- Carries an aircraft's electronics and takes away their heat. The controller passes 450 W; a video transmitter draws 3 W. Air at up to 35 °C blows over it.
- Datum: x from the middle, positive to the left; y aft from the wing's leading edge; underside at z 48.
- Supports: two M3 posts at x ±21, y −71; a front bulkhead at y 45 with an opening 56 wide; a rear bulkhead at y 131 to 134 with a slot 20.4 × 2.3.
- The battery ends at y −90. By y 131 the pod's inner half width is about 22.
- On top, M3: power board 42 × 58 centred at y −25; autopilot 30.5 square at y 54. M2: controller 20 square at y 103; socket stand at x −10.5 and 0.5, y 77.35.
- Below, M2: radios 20 square at y −38 and −2.
- Through it: a 16 × 6 socket at (−8, −68), 5 mm coax sockets at (10, −68) and (−18, 104), and leads at the right edge, y 16.
- It goes in and out through a hatch ahead.
- Quantity: 100 yearly.

Heat decides the material. The controller and radios sit flat on the plate, so 2 mm aluminium spreads their heat to both faces, where the air can take it. Plywood or nylon would keep it under the modules.

The part is flat, so one laser cut makes the outline and every hole. The deck is 54 mm wide and passes the front bulkhead with 1 mm a side. Behind y 85 it narrows to 19 mm half width to stay inside the tapering pod.

A 20 mm tongue with bevelled corners slides into the rear slot, and two screws fasten the front. The deck can therefore be loaded on the bench and pushed in from the hatch. The front edge, at y −78, leaves 12 mm to the battery.

The radios' leads pass through a rounded notch in the right edge. Edges are deburred for the leads.

The model, in build123d:

```python
"""Deck. x and y are the aircraft's; the underside is drawn on z = 0, which is z 48 in the aircraft."""

from build123d import *

PLAY = 0.2  # room round printed and laser-cut pieces
FIT = 0.3  # over the size of what is glued into a printed or laser-cut hole
PLY = 3
M2_CLEAR = 2.4
M3_CLEAR = 3.4
WING_BULKHEADS = (45, 131)
DECK_HALF = 27
DECK_FRONT = -78
DECK_TONGUE = 20
POST_X = 21
POST_Y = -71
DECK_THICK, MODULE_PITCH = 2, 20  # the aluminium deck is the heat sink of the modules, which are screwed to it on the 20 x 20 pattern
NOSE_SOCKET, COAX_SOCKETS, COAX_D, LEAD_NOTCH_Y = (-8, -68), ((10, -68), (-18, 104)), 5, 16  # on the deck
BOARD_Y = -25
BOARD_HOLES = (42, 58)
PILOT_Y = 54
PILOT_PITCH = 30.5
LOOM_PLUG = (16, 6)
LOOM_Y = 84
STAND_WALL, STAND_LEG, STAND_SCREWS = 1.5, (-14, 4, 6), (-10.5, 0.5)
RADIOS = (-38, -2)
CONTROLLER_Y = 103
BOARD_POSTS = [(i * BOARD_HOLES[0] / 2, j * BOARD_HOLES[1] / 2) for j in (-1, 1) for i in (1, -1)]
PILOT_POSTS = [(i * PILOT_PITCH / 2, j * PILOT_PITCH / 2) for j in (-1, 1) for i in (1, -1)]
DECK_POSTS = [(x, BOARD_Y + y) for x, y in BOARD_POSTS] + [(x, PILOT_Y + y) for x, y in PILOT_POSTS]
STAND_FRONT = LOOM_Y - (LOOM_PLUG[0] + FIT) / 2 - STAND_WALL
STAND_POSTS = [(x, STAND_FRONT + STAND_LEG[2] / 2) for x in STAND_SCREWS]
MODULE_POSTS = [(i * MODULE_PITCH / 2, j * MODULE_PITCH / 2) for j in (-1, 1) for i in (1, -1)]
RADIO_POSTS, CONTROLLER_POSTS = ([(x, middle + y) for middle in middles for x, y in MODULE_POSTS] for middles in (RADIOS, [CONTROLLER_Y]))

back = WING_BULKHEADS[1]
side = [(DECK_HALF, DECK_FRONT), (DECK_HALF, 85), (19, back - PLAY), (DECK_TONGUE / 2, back - PLAY), (DECK_TONGUE / 2, back + PLY), (DECK_TONGUE / 2 - 1, back + PLY + 1)]
with BuildPart() as deck:
    with BuildSketch() as outline:
        Polygon(*side, *[(-x, y) for x, y in side[::-1]], align=None)
        fillet(outline.vertices().group_by(Axis.Y)[0], 4)
        with Locations(*DECK_POSTS, (POST_X, POST_Y), (-POST_X, POST_Y)):
            Circle(M3_CLEAR / 2, mode=Mode.SUBTRACT)
        with Locations(*RADIO_POSTS, *CONTROLLER_POSTS, *STAND_POSTS):
            Circle(M2_CLEAR / 2, mode=Mode.SUBTRACT)
        with Locations(*COAX_SOCKETS):
            Circle((COAX_D + FIT) / 2, mode=Mode.SUBTRACT)
        with Locations(NOSE_SOCKET):
            Rectangle(LOOM_PLUG[0] + PLAY, LOOM_PLUG[1] + PLAY, mode=Mode.SUBTRACT)
        with Locations((-DECK_HALF, LEAD_NOTCH_Y)):
            RectangleRounded(12, 18, 3, mode=Mode.SUBTRACT)
    extrude(amount=DECK_THICK)

result = deck.part
```
